Please close the top of an elbow bearing housing on a hand-guided lifting arm. Dust must stay out and grease in, and a fitter must be able to lift the cover off by hand to reach the locknut.

Take the housing's top face as zero. The housing is 148 mm outside. Its bore is 100 mm, with a 1 mm chamfer, and is free for 13 mm down. Below that are the bearing's rollers. The locknut is 85 mm in diameter and ends 13 mm above the face; the spindle in it ends 17 mm above. Nut and spindle turn, and must not touch the cover.

It carries no load beyond a knock from a sleeve or a hose. 120 a year.

With no load to carry and 120 a year to make, a mould is out of the question; I turn the cap from acetal bar, which grease does not harm.

An O-ring holds it, so no screws are needed. The spigot is 99.7 mm in diameter and 10 mm deep. Its groove, 3 mm wide and 96.8 mm in diameter, takes a 2 mm cord and leaves it 1.6 mm of room, a squeeze of 20 per cent. That seals and grips, yet lets go to a pull by hand.

Inside, a 90 mm bore leaves 2.5 mm round the nut. It ends 20 mm above the housing's face, 3 mm over the spindle, under a 5 mm top. The wall behind the groove is still 3.4 mm.

The rim is 104 mm in diameter, just enough to rest on the face outside the bore's chamfer. It stands 25 mm tall, which gives the fingers a hold.

The part in build123d (millimetres):

```python
"""Head cap."""

from math import hypot
from build123d import *

ELBOW_BEARING = (65, 100, 23, 17.5)  # 32013 X
HEAD_CAP_H, HEAD_CAP_IN, HEAD_CAP_D, HEAD_CAP_BORE, HEAD_CAP_TOP = 25, 10, 104, 90, 5
CAP_GROOVE_W = 3
CAP_GROOVE_DEPTH = 1.6
CAP_SPIGOT, CAP_GROOVE_D = ELBOW_BEARING[1] - 0.3, ELBOW_BEARING[1] - 2 * CAP_GROOVE_DEPTH
CAP_GROOVE = (-(HEAD_CAP_IN + CAP_GROOVE_W) / 2, -(HEAD_CAP_IN - CAP_GROOVE_W) / 2)
HEAD_CAP = ([(CAP_SPIGOT, -HEAD_CAP_IN, 1), (CAP_SPIGOT, CAP_GROOVE[0]), (CAP_GROOVE_D, CAP_GROOVE[0]), (CAP_GROOVE_D, CAP_GROOVE[1]), (CAP_SPIGOT, CAP_GROOVE[1]), (CAP_SPIGOT, 0), (HEAD_CAP_D, 0), (HEAD_CAP_D, HEAD_CAP_H, 4)],
            [(HEAD_CAP_BORE, -HEAD_CAP_IN, 0.5), (HEAD_CAP_BORE, HEAD_CAP_H - HEAD_CAP_TOP)])


def outline(section):
    """The closed half section of a turned piece as (radius, z), chamfers cut."""
    outside, inside = section
    inside = list(inside or [(0, outside[0][1]), (0, outside[-1][1])])
    if inside[-1][1] < outside[-1][1]:
        inside += [(0, inside[-1][1]), (0, outside[-1][1])]
    ring, points = [*outside, *inside[::-1]], []
    for before, (d, z, *edge), after in zip(ring[-1:] + ring, ring, ring[1:] + ring):
        for other in (before, after) if edge else ():
            step = edge[0] / hypot((other[0] - d) / 2, other[1] - z)
            points.append((d / 2 + (other[0] - d) / 2 * step, z + (other[1] - z) * step))
        points += [] if edge else [(d / 2, z)]
    return points


def half_section(section):
    with BuildSketch(Plane.XZ) as sketch:
        with BuildLine():
            Polyline(*outline(section), close=True)
        make_face()
    return sketch.sketch


section = HEAD_CAP

with BuildPart() as part:
    revolve(half_section(section))

result = part.part
```
